Four small warning lamps stand on the rollover arch of a 1:87 bulldozer model, which makes 80,000 a year. Each goes on a round boss 2.1 mm across at its top, with a socket 1.3 mm wide and 1.6 mm deep, and is glued in by hand. They are the highest points of the model and get brushed by fingers; the lid of the display case is 8.8 mm above the bosses.

At 80,000 a year and the size of a rice grain, the lamp has to be one simple moulding that drops in any way round. It is therefore fully round, in black ABS.

The peg is 1.1 mm thick, which leaves 0.2 mm in the socket for glue. It is 1.4 mm long in a socket of 1.6 mm, so the lamp seats on the boss and not on the socket's floor.

The lamp itself is 1.6 mm wide at its foot, inside the 2.1 mm boss, so a ring of the boss stays visible as its base. It tapers to 1.4 mm and ends in a dome. At 1.9 mm high it gives a brushing finger little leverage and stays far below the lid. The mould parts along the axis, so the peg and the dome need no slides.

CAD program (FreeCAD, mm):

```python
"""Beacon."""

import math

import FreeCAD as App
import Part
from FreeCAD import Vector

PEG = 1.1
FILLET = 0.6

# the top rim is rounded by an arc tangent to the sloped side and the top
slope = math.atan2(0.8 - 0.7, 1.9)
cz = 1.9 - FILLET
cx = 0.8 - cz * math.tan(slope) - FILLET / math.cos(slope)


def rim_point(angle):
    return Vector(cx + FILLET * math.cos(angle), 0, cz + FILLET * math.sin(angle))


side = rim_point(slope)
middle = rim_point((slope + math.pi / 2) / 2)
top = Vector(cx, 0, 1.9)

# outline in (x, z), revolved about Z
outline = Part.makePolygon(
    [
        top,
        Vector(0, 0, 1.9),
        Vector(0, 0, -1.4),
        Vector(PEG / 2, 0, -1.4),
        Vector(PEG / 2, 0, 0),
        Vector(0.8, 0, 0),
        side,
    ]
)
rim = Part.Arc(side, middle, top).toShape()
profile = Part.Face(Part.Wire(outline.Edges + [rim]))

beacon = profile.revolve(Vector(0, 0, 0), Vector(0, 0, 1), 360)

result = beacon
Part.show(result)
```
